A drone's arm folds on a vertical hinge, and this part must lock it straight by hand, without tools, in drizzle; the worst load is the craft lifted by the arm's end, 24.5 N at 198 mm or 4.9 N m. Along the arm from the fold axis, the hinge is a barrel of 19.44 mm, hard anodised, from −22.5 to 16.5, split at 14, with a 24 mm shoulder, flatted to 20 mm above and below, at −22.5 and a rubber ring 0.35 mm proud at −19; an M18 x 1 male thread follows from 18 to 23, then a 15 mm tube with at least 100 mm free. The drone's shell ends at −23 in a squarish root 28.4 mm wide, which this part should continue, and 12,000 are needed a year.

To hold the joint straight, one stiff tube should bridge both halves of the hinge. The sleeve's 19.5 mm bore covers the barrel from −22.5 to 17 with 0.06 mm of play. Its thread runs on to 23, so six turns draw its end against the shoulder or let it go. It then slides back over the tube on a 15.5 mm lip and clears the hinge. The rubber ring, squeezed in the bore, keeps it from shaking loose.

I mould it in glass-filled nylon, with stock left in the bore. A moulded bore would need draft, so bore and thread are turned afterwards in one chucking. The thread's start is timed, so that the flats line up with the root when it is tight. The male thread's start must be timed to the shoulder too: at 1 mm pitch, 0.1 mm of error along the hinge turns the flats by 36°.

The body is squarish, 27.4 mm across at the root and 22.8 near the thread. Its corners would be more than 6 mm thick, so four holes 11 mm deep core them. They run straight while the body tapers, so they stand on a radius of 12.8 mm, which leaves 1 mm of wall outside their floors and 1.4 mm toward the bore. At 13.3 mm only about 0.5 mm would be left outside, which is too thin to fill reliably. Three lumps and a stud give the fingers a hold.

The model, in CadQuery:

```python
"""Lock sleeve. Slides over the hinge's barrel and screws along the male thread until it bears on the shoulder; its bore keeps the joint straight. The thread's start is timed to its flats."""

import math
import cadquery as cq

DRAFT = 1
CREST = 2
FOOT_FRONT = -22.5
LOCK_THREAD = 18
LOCK_FROM = 16.5
SLEEVE_BORE = 19.5
TONGUE_SHOULDER = 23
SLEEVE_ROOT, SLEEVE_END = FOOT_FRONT, 30.5
SLEEVE = [(SLEEVE_ROOT, 27.4, 7), (-9.5, 24.8, 7), (3.5, 23.4, 7.5), (16.5, 22.8, 8.5)]  # its squarish, flared body: along the arm, across its flats, corner radius
GRIP_D, GRIP_END, NOSE_D, LIP_BORE = 24, 27.5, 19, 15.5  # the round collar at its outer end
SLEEVE_CORE = (12.8, 3.2, 1.8, 11)  # its four corners are cored: radius, diameters at mouth and floor, depth
SLEEVE_THREAD = LOCK_FROM + 0.5
SLEEVE_LIP = TONGUE_SHOULDER + 2
LATCH_X, LATCH, LATCH_TOP, LATCH_BAR = (9.5, 17.5, 25), (4.4, 9), (15.5, 16.5, 16), (3.4, 14)  # the thumb's hold: three lumps, their size and heights, and the bar that joins them
STUD_X, STUD_D, STUD_OUT = 23.5, 4.4, 15.5


def mirrored(half):
    """A closed outline from its right half."""
    return [*half, *[(-x, y) for x, y in reversed(half)]]


def lean(depth, angle=DRAFT):
    """What a drafted wall gains over that depth."""
    return depth * math.tan(math.radians(angle))


def turned(points):
    """A piece turned about the X axis, from (radius, length) corners."""
    return cq.Workplane("XY").polyline([(along, r) for r, along in points]).close().revolve(360, (0, 0, 0), (1, 0, 0))


def squarish(x, width, below, above, corner):
    """A section square to an arm: widest at the parting, with round corners."""
    outline = mirrored([(width / 2 - lean(below, CREST), -below), (width / 2, 0), (width / 2 - lean(above, CREST), above)])
    section = cq.Wire.makePolygon([cq.Vector(x, y, z) for y, z in outline], close=True)
    return section.fillet2D(corner, [v for v in section.Vertices() if abs(v.Z) > 1])


SLEEVE_INSIDE = [(SLEEVE_BORE / 2 + 0.5, SLEEVE_ROOT), (SLEEVE_BORE / 2, SLEEVE_ROOT + 0.5), (SLEEVE_BORE / 2, SLEEVE_THREAD), (LOCK_THREAD / 2, SLEEVE_THREAD + 0.75), (LOCK_THREAD / 2, TONGUE_SHOULDER),
                 (LOCK_THREAD / 2 + 0.1, TONGUE_SHOULDER), (LOCK_THREAD / 2 + 0.1, SLEEVE_LIP), (LIP_BORE / 2, SLEEVE_LIP), (LIP_BORE / 2, SLEEVE_END)]


def sleeve_form():
    """Flared body, collar, lumps and stud, without the bore."""
    collar = SLEEVE[-1][0] - 1
    form = cq.Workplane(obj=cq.Solid.makeLoft([squarish(x, flats, flats / 2, flats / 2, corner) for x, flats, corner in SLEEVE]))
    form = form.union(turned([(0, collar), (GRIP_D / 2 - 1, collar), (GRIP_D / 2, collar + 1.6), (GRIP_D / 2, GRIP_END), (NOSE_D / 2, SLEEVE_END), (0, SLEEVE_END)]))
    outline = cq.Sketch().rect(LATCH[0] + 0.6, LATCH[1]).vertices().fillet(2)
    for x, top in zip(LATCH_X, LATCH_TOP):
        lump = (
            cq.Workplane("XY", origin=(x, 0, SLEEVE_BORE / 2))
            .placeSketch(outline)
            .extrude(top - SLEEVE_BORE / 2, taper=2 * CREST)
            .faces(">Z").edges().fillet(1.2)
        )
        form = form.union(lump)
    bar = (
        cq.Workplane("XY", origin=((LATCH_X[0] + LATCH_X[-1]) / 2, 0, SLEEVE_BORE / 2))
        .rect(LATCH_X[-1] - LATCH_X[0], LATCH_BAR[0])
        .extrude(LATCH_BAR[1] - SLEEVE_BORE / 2, taper=CREST)
    )
    stud = (
        cq.Workplane("XZ", origin=(STUD_X, STUD_OUT, 0))
        .circle(STUD_D / 2)
        .extrude(STUD_OUT - SLEEVE_BORE / 2)
        .faces(">Y").edges().fillet(1.5)
    )
    core = cq.Solid.makeCone(SLEEVE_CORE[1] / 2, SLEEVE_CORE[2] / 2, SLEEVE_CORE[3])
    cores = (
        cq.Workplane("YZ", origin=(SLEEVE_ROOT, 0, 0))
        .polarArray(SLEEVE_CORE[0], 45, 360, 4)
        .eachpoint(lambda loc: core.moved(loc), True)
    )
    return form.union(bar).union(stud).cut(cores)


result = sleeve_form().cut(turned([(0, SLEEVE_ROOT), *SLEEVE_INSIDE, (0, SLEEVE_END)]))
```
